Design the body that joins a pneumatic cylinder's rear cap to a swivel bearing; 10,000 a year, mid-priced. Datum: centre of the cap face, z upward.

- **Cap:** 65 mm square, not to be overhung. Spigot 40 mm diameter x 4 high. Four M8 x 20 screws on a 46.5 square, heads 13 across, at least 12 of thread engaged.
- **Bearing:** brass ring 32 (−0.011) outside, 15 wide, edges chamfered 0.7. Centred over the datum at z = 27, axis along y; inserted along y. It must never work loose.
- **Fork:** cheeks from 10.5 to 22.5 each side of centre along y, nose radius 18 about the bearing axis. It tilts 4° any way without touching. Between the cheeks, stay within 21 above the axis.
- **Loads at the bearing:** 1,960 N down, 1,650 N up, 507 N along y; factor 2 on yield.
- **Limits:** 120 g; −20 to +80 °C.

The mass limit and the volume point to die-cast aluminium, here AlSi10MnMg in T6, machined only underneath, in the screw holes and in the eye. The body weighs about 93 g.

The lug is 15 mm thick, like the ring, which leaves 3 mm to each cheek. Its 20.5 mm crown leaves 4.5 mm of wall. There is no width for circlips. The press fit, at least 0.018 mm, loses only about 0.004 at 80 °C, since brass grows nearly as much as aluminium. But friction alone is no lock against years of knocks, so both mouths are also coined 0.25 mm over the ring's chamfers.

The platform, 11.5 mm high, would foul the fork's nose. A dish on each side clears it, with a floor falling 2.5° outward for the tilt. A notch in the rear rim lets the bearing in.

Screw seats 6 mm thick give 14 mm of thread. The recess is 4.5 mm deep, so the spigot never bottoms. Pockets from below keep the legs and rim from casting porous; the front rim stays solid for the gate.

The foot over the recess is the place to load-test: a simple beam sum gives 108 MPa. The usual A380, with a yield of 160, would give a factor of only about 1.5 and miss the 2 required, and the ring above and the spigot below leave no height for a thicker foot. So the alloy is AlSi10MnMg, vacuum die-cast and heat-treated to T6, with a yield of at least 230 MPa specified: 230 / 108 gives 2.1. The vacuum keeps out gas that would blister in the heat, and the machining comes after the treatment, since quenching warps the casting.

The part in FreeCAD (millimetres):

```python
"""Body, vacuum die-cast in AlSi10MnMg, T6, with a yield of at least 230 MPa; machined after heat treatment."""

import FreeCAD as App
import Part
from FreeCAD import Vector
from math import cos, degrees, radians, sin, sqrt, tan

BASE, CORNER_R = 65, 9.25
SCREW_PITCH, SCREW_HOLE_D = 46.5, 9  # ISO 15552 mounting 50, for four M8 socket screws
SPIGOT_D, SPIGOT_DEPTH = 40, 4.5  # recess H11 over the ISO 15552 cap's spigot of 40 x 4
SEAT_Z, DECK_Z, PLATFORM_Z = 6, 9, 11.5  # screw seats, side decks, middle platform
HEAD_ROOM, SEAT_R = 16, 7  # room round each screw head, and the radius of its corner
MARK_D, MARK_DEPTH, MARK_PITCH = 5, 0.2, (34, 26)  # ejector marks
POCKET, POCKET_R, POCKET_AT = (6, 24), 2.5, 26.25  # pockets under the rim even out the walls, but none at the gate in front
LEG_CORE, LEG_CORE_T = [(7, 0), (19, 0), (18.3, 15), (15, 15)], 9  # a pocket keeps each leg of the lug sound
PIVOT_Z = 27  # ISO 15552 size 50
CROWN_R, LUG_T, FLANK_ANGLE = 20.5, 15, 9
RIB_T, RIB_SPAN, RIB_TOP = 8, 57, (19.5, 33)  # each rib runs out in the crown
DISH_W, DISH_L, DISH_Z = 24.5, 51, 7.8  # room for the AB6 fork's nose of R18 x 45
DISH_FALL = 2.5  # each floor falls away from the lug, so that the fork has room for 4 degrees of tilt and one to spare
NOTCH_R = 18  # lets the core, the boring bar and the bearing in from behind
INTERFERENCE = 0.025  # the bearing's seat is bored 0.018 to 0.036 under the race
MOUTH_ANGLE, LEAD_ANGLE = 45, 30  # chamfers of the seat's mouths; the rear one leads the bearing in
LIP = 0.25  # the foot of each chamfer is coined so far over the race's edge
DRAFT, LUG_DRAFT, SEAT_DRAFT, CORE_DRAFT = 2, 1, 3, 5
ROOT_R, EDGE_R = 0.8, 0.6
RACE_D = 32
RACE_W = 15
RACE_CHAMFER = 0.7
EYE_D = RACE_D - INTERFERENCE
LIP_Y, RUN_OUT = RACE_W / 2 - RACE_CHAMFER + LIP, 1.5  # where the seat's chamfers begin, and how far on they are cut
HEIGHT = PIVOT_Z + CROWN_R
SHOULDER_X, SHOULDER_Z = CROWN_R * cos(radians(FLANK_ANGLE)), PIVOT_Z + CROWN_R * sin(radians(FLANK_ANGLE))
FOOT_X = SHOULDER_X + (SHOULDER_Z - DECK_Z) * tan(radians(FLANK_ANGLE))


def both_sides(*points):
    """Half an outline, followed by its mirror image."""
    return [*points, *((-u, v) for u, v in reversed(points))]


def lug_face(z):
    """Half the lug's thickness at height z."""
    return LUG_T / 2 + (PIVOT_Z - z) * tan(radians(LUG_DRAFT))


def mouth(angle, coined=False):
    """One mouth of the bearing's seat in section (along the pin, radius), from outside inward."""
    r, slope = EYE_D / 2, tan(radians(angle))
    sunk = LIP / sqrt(slope)  # the ring punch sinks as much metal as makes the lip
    lip = [(LIP_Y + sunk, r + sunk * slope), (LIP_Y, r + sunk * slope), (LIP_Y, r - LIP), (LIP_Y - LIP, r)]
    return [(LIP_Y + RUN_OUT, 0), (LIP_Y + RUN_OUT, r + RUN_OUT * slope), *(lip if coined else [(LIP_Y, r)])]


def front_prism(points):
    """A long prism along y, from its outline (x, z)."""
    outline = Part.makePolygon([Vector(x, -BASE, z) for x, z in [*points, points[0]]])
    return Part.Face(outline).extrude(Vector(0, 2 * BASE, 0))


def side_prism(points):
    """A long prism along x, from its outline (y, z)."""
    outline = Part.makePolygon([Vector(-BASE, y, z) for y, z in [*points, points[0]]])
    return Part.Face(outline).extrude(Vector(2 * BASE, 0, 0))


def slab(thickness, z, angle):
    """An upright slab, as thick as given at height z, with drafted faces."""
    slope = tan(radians(angle))
    return side_prism(both_sides((thickness / 2 + z * slope, 0), (thickness / 2 - (BASE - z) * slope, BASE)))


def rounded_rectangle(length, width, r, z):
    """The outline of a rounded rectangle at height z."""
    x, y = length / 2 - r, width / 2 - r
    arcs = [
        Part.makeCircle(r, Vector(u, v, z), Vector(0, 0, 1), start, start + 90)
        for u, v, start in ((x, y, 0), (-x, y, 90), (-x, -y, 180), (x, -y, 270))
    ]
    edges = []
    for arc, following in zip(arcs, arcs[1:] + arcs[:1]):
        edges += [arc, Part.makeLine(arc.Vertexes[-1].Point, following.Vertexes[0].Point)]
    return Part.Wire(edges)


def tapered_block(length, width, r, height, angle):
    """A rounded block on z = 0 whose sides lean inward by the angle."""
    inset = height * tan(radians(angle))
    foot = rounded_rectangle(length, width, r, 0)
    top = rounded_rectangle(length - 2 * inset, width - 2 * inset, r - inset, height)
    return Part.makeLoft([foot, top], True, True)


def grid(x_pitch, y_pitch):
    """The four corners of a centred rectangle."""
    return [(x, y) for x in (-x_pitch / 2, x_pitch / 2) for y in (-y_pitch / 2, y_pitch / 2)]


def corners(part, inside):
    """The sharp inside or outside edges above the mounting face."""
    found = []
    for edge in part.Edges:
        if edge.Degenerated:
            continue
        middle = edge.valueAt(edge.getParameterByLength(edge.Length / 2))
        if middle.z <= 0.1:
            continue
        faces = part.ancestorsOfType(edge, Part.Face)
        normals = [face.normalAt(*face.Surface.parameter(middle)) for face in faces]
        if degrees(normals[0].getAngle(normals[-1])) > 10:
            # A step across the edge ends in the metal only at an inside corner
            step = (normals[0] - normals[-1]) * 0.01
            if part.isInside(middle + step, 1e-6, False) == inside:
                found.append(edge)
    return found


def casting():
    """The body's cast form, without the faces that are machined."""
    ribs = front_prism(both_sides((RIB_SPAN / 2, DECK_Z), RIB_TOP)).common(slab(RIB_T, DECK_Z, DRAFT))
    rib_middle = (DECK_Z + RIB_TOP[1]) / 2
    ribs = ribs.makeFillet(EDGE_R, [e for e in ribs.Edges if abs(e.CenterOfMass.z - rib_middle) < 0.1])

    sections = []
    for y in (-BASE / 2, 0, BASE / 2):
        left, right = Vector(-DISH_W / 2, y, PLATFORM_Z), Vector(DISH_W / 2, y, PLATFORM_Z)
        bottom = Vector(0, y, DISH_Z - abs(y) * tan(radians(DISH_FALL)))
        sections.append(Part.Wire([Part.makeLine(left, right), Part.Arc(right, bottom, left).toShape()]))
    trough = Part.makeLoft(sections, True, True)
    lean = PLATFORM_Z * tan(radians(CORE_DRAFT))
    dish_side = [(lug_face(0), 0), (DISH_L / 2 - lean, 0), (DISH_L / 2, PLATFORM_Z), (lug_face(PLATFORM_Z), PLATFORM_Z)]
    dishes = [trough.common(side_prism([(side * y, z) for y, z in dish_side])) for side in (1, -1)]
    notch = Part.makeCylinder(NOTCH_R, BASE / 2, Vector(0, LUG_T, PIVOT_Z), Vector(0, 1, 0))

    leg_core = front_prism(LEG_CORE).common(slab(LEG_CORE_T, 0, SEAT_DRAFT))
    leg_core = leg_core.makeFillet(ROOT_R, corners(leg_core, inside=False))

    # Base and lug: outlines from the front, the side and above
    outline = both_sides((SHOULDER_X, SHOULDER_Z), (FOOT_X, DECK_Z), (BASE, DECK_Z), (BASE, 0))
    points = [Vector(x, -BASE, z) for x, z in outline]
    crown = Part.Arc(points[-1], Vector(0, -BASE, HEIGHT), points[0]).toShape()
    front = Part.Face(Part.Wire([*Part.makePolygon(points).Edges, crown]))
    body = front.extrude(Vector(0, 2 * BASE, 0))
    body = body.common(side_prism(both_sides(
        (BASE, 0), (BASE, PLATFORM_Z), (lug_face(PLATFORM_Z), PLATFORM_Z), (lug_face(BASE), BASE)
    )))
    body = body.common(tapered_block(BASE, BASE, CORNER_R, BASE, DRAFT))

    # Screw seats
    side = BASE - SCREW_PITCH + HEAD_ROOM
    seat = tapered_block(side, side, SEAT_R, PLATFORM_Z, -SEAT_DRAFT)
    for x, y in grid(BASE, BASE):
        body = body.cut(seat.translated(Vector(x, y, SEAT_Z)))

    # Ribs, dishes and blends
    body = body.fuse(ribs)
    for tool in [*dishes, notch]:
        body = body.cut(tool)
    body = body.removeSplitter()
    body = body.makeFillet(EDGE_R, corners(body, inside=False))
    body = body.makeFillet(ROOT_R, corners(body, inside=True))

    # Ejector marks
    mark_r = MARK_D / 2 - MARK_DEPTH * tan(radians(CORE_DRAFT))
    for x, y in grid(*MARK_PITCH):
        body = body.cut(Part.makeCone(mark_r, MARK_D / 2, MARK_DEPTH, Vector(x, y, PLATFORM_Z - MARK_DEPTH)))

    # Pockets underneath
    pocket = tapered_block(*POCKET, POCKET_R, SPIGOT_DEPTH, CORE_DRAFT)
    pocket = pocket.makeFillet(ROOT_R, [e for e in pocket.Edges if e.CenterOfMass.z > SPIGOT_DEPTH - 0.01])
    pocket = pocket.translated(Vector(POCKET_AT, 0, 0))
    for angle in (0, 90, 180):
        body = body.cut(pocket.rotated(Vector(0, 0, 0), Vector(0, 0, 1), angle))
    for angle in (0, 180):
        body = body.cut(leg_core.rotated(Vector(0, 0, 0), Vector(0, 0, 1), angle))
    return body


coined = True

body = casting()
body = body.cut(Part.makeCylinder(SPIGOT_D / 2, 2 * SPIGOT_DEPTH, Vector(0, 0, -SPIGOT_DEPTH)))
for x, y in grid(SCREW_PITCH, SCREW_PITCH):
    body = body.cut(Part.makeCylinder(SCREW_HOLE_D / 2, 2 * BASE, Vector(x, y, -BASE)))

# Bearing seat, with a lip at each mouth
front = [(-y, r) for y, r in reversed(mouth(MOUTH_ANGLE, coined))]
section = [Vector(0, y, PIVOT_Z + r) for y, r in [*mouth(LEAD_ANGLE, coined), *front]]
seat = Part.Face(Part.makePolygon([*section, section[0]]))
body = body.cut(seat.revolve(Vector(0, 0, PIVOT_Z), Vector(0, -1, 0), 360))

result = body
Part.show(result)
```
